Two equal servo motors stand side by side and drive two wheels on one common axis, one wheel behind the other. I'd like a single pinion that suits both motors; that makes 20 a year.

Each motor's shaft has a plain seat 11.03 across and 30 long. Call its shoulder 0 and its tip 30. The first wheel lies from 1 to 13 and the second from 17 to 29. Both have module 1.5, 52 teeth and are case-hardened. Each motor's axis is 60 mm from theirs. A pinion drives only its own wheel and must clear the other, whose tip radius is 40.5.

Peak torque is 3.4 N m, the speed up to 3,400 rpm, in both directions and in grease. The motor's shaft has no keyway.

Both wheels ask for the same teeth: 60 mm between centres less the wheel's 39 leaves a pitch radius of 21, or 28 teeth. What differs is where they sit. So I put the teeth at one end of a 30 mm long piece. Pressed on one way round they cover 0 to 14, and turned over 16 to 30. At 14 mm they overlap each 12 mm wheel by 1 mm on both sides.

The rest is a hub 22 across. It passes the other wheel's tips with 60 - 40.5 - 11 = 8.5 mm to spare.

Without a key the press fit must carry the torque, and the hub gives it the seat's whole length. The bore is 11, ground, with a lead-in at both ends because the part goes on either way.

The tooth force is only 3.4 / 0.021 = 160 N. I still choose hobbed and case-hardened 16MnCr5, for wear against hard wheels.

The part in build123d (millimetres):

```python
"""Wrist pinion."""

import math
from collections import namedtuple
from build123d import *

LEAD_IN = 0.5
BOND_GAP = 0.04
BACKLASH, AXIS_4_BACKLASH = 0.1, 0.07  # off each gear's teeth as hobbed; they grow in the quench and are not ground
OUTER_SHAFT = 25
Gear = namedtuple("Gear", "module teeth width bore backlash key", defaults=(BACKLASH, 0))
GEARS = {"centre gear": Gear(2, 100, 18, 76), "axis 1 pinion": Gear(2, 25, 22, 24), "forearm gear": Gear(1.5, 80, 20, 30, AXIS_4_BACKLASH), "axis 4 pinion": Gear(1.5, 20, 20, 14, AXIS_4_BACKLASH),
         "wrist pinion": Gear(1.5, 28, 14, 11), "axis 5 wheel": Gear(1.5, 52, 12, OUTER_SHAFT + BOND_GAP, key=4), "axis 6 wheel": Gear(1.5, 52, 12, 10, key=3),
         "cheek pinion": Gear(1.5, 60, 12, 12, key=4), "cheek wheel": Gear(1.5, 80, 12, 12, key=4)}
WRIST_PINION_LENGTH = 30


def polar(r, angle):
    return r * math.cos(math.radians(angle)), r * math.sin(math.radians(angle))


def outline(points, radius=0, plane=Plane.XY):
    """A polygon with rounded corners; a point (x, y, r) has a radius of its own."""
    corners = [(*p, radius)[:3] if isinstance(p, tuple) else (p.X, p.Y, radius) for p in points]
    with BuildSketch(plane) as shape:
        Polygon(*[c[:2] for c in corners], align=None)
        for r in sorted({c[2] for c in corners} - {0}):
            fillet([shape.vertices().sort_by_distance(c[:2])[0] for c in corners if c[2] == r], r)
    face = shape.sketch.face()
    return face if face.normal_at().dot(plane.z_dir) > 0 else -face


def turned(start, outside, inside=(), edge=LEAD_IN, blend=0):
    """Half section of a round piece about Z. Steps are (diameter, to z), or (from diameter, to diameter, to z) for a cone; square outer corners are chamfered, blunt ones blended."""
    def chain(steps):
        points, z = [], start
        for *d, end in steps:
            points += [(d[0] / 2, z), (d[-1] / 2, end)]
            z = end
        return points
    corners = chain(outside) + chain(inside or [(0, outside[-1][-1])])[::-1]
    corners = [Vector(p) for k, p in enumerate(corners) if p != corners[k - 1]]
    points = []
    for before, p, after in zip(corners[-1:] + corners, corners, corners[1:] + corners[:1]):
        a, b = p - before, after - p
        if edge and p.X > 0 and a.normalized().cross(b.normalized()).Z > 0.9 and min(a.length, b.length) > 2.5 * edge:
            points += [p - a.normalized() * edge, p + b.normalized() * edge]
        elif abs(a.normalized().cross(b.normalized()).Z) > 1e-9:
            points.append((p.X, p.Y, blend) if a.normalized().dot(b.normalized()) > 0.8 else p)
    return outline(points, plane=Plane.XZ)


def round_bar(d, z0, z1):
    return Solid.make_cylinder(d / 2, z1 - z0, Plane.XY.offset(z0))


def bore(d, length, lead=LEAD_IN):
    """A bore with a lead-in at both ends, from z = 0 up."""
    return Solid.revolve(turned(0, [(d + 2 * lead, d, lead), (d, length - lead), (d, d + 2 * lead, length)], edge=0), 360, Axis.Z)


def cut(cutter, places=(Pos(),)):
    """Takes the cutter out of the part being built, at each place."""
    with Locations(*places):
        add(cutter, mode=Mode.SUBTRACT)


def gear_outline(gear):
    """Involute teeth of 20 degrees, one on +x."""
    m, pitch_r = gear.module, gear.module * gear.teeth / 2
    base, tip, root = pitch_r * math.cos(math.radians(20)), pitch_r + m, pitch_r - 1.25 * m
    involute = lambda r: math.sqrt(max(r * r / base / base - 1, 0)) - math.acos(min(base / r, 1))
    half = lambda r: math.degrees((math.pi * m / 2 - gear.backlash) / 2 / pitch_r + involute(pitch_r) - involute(r))
    foot, step, edges = root + 0.3 * m, 360 / gear.teeth, []
    fillet_angle = half(foot) + math.degrees(0.22 * m / root)
    for k in range(gear.teeth):
        at = lambda r, angle: polar(r, k * step + angle)
        edges += [Edge.make_line(at(root, -fillet_angle), at(foot, -half(foot))), Edge.make_three_point_arc(*(at(r, -half(r)) for r in (foot, pitch_r, tip))),
                  Edge.make_line(at(tip, -half(tip)), at(tip, half(tip))), Edge.make_three_point_arc(*(at(r, half(r)) for r in (tip, pitch_r, foot))),
                  Edge.make_line(at(foot, half(foot)), at(root, fillet_angle)), Edge.make_line(at(root, fillet_angle), at(root, step - fillet_angle))]
    return Face(Wire(edges))


def gear_blank(name, low=0):
    gear = GEARS[name]
    return Pos(0, 0, low) * Solid.extrude(gear_outline(gear), (0, 0, gear.width))


with BuildPart() as part:
    add(gear_blank("wrist pinion"))
    add(round_bar(22, 0, WRIST_PINION_LENGTH))
    cut(bore(GEARS["wrist pinion"].bore, WRIST_PINION_LENGTH))

result = part.part
```
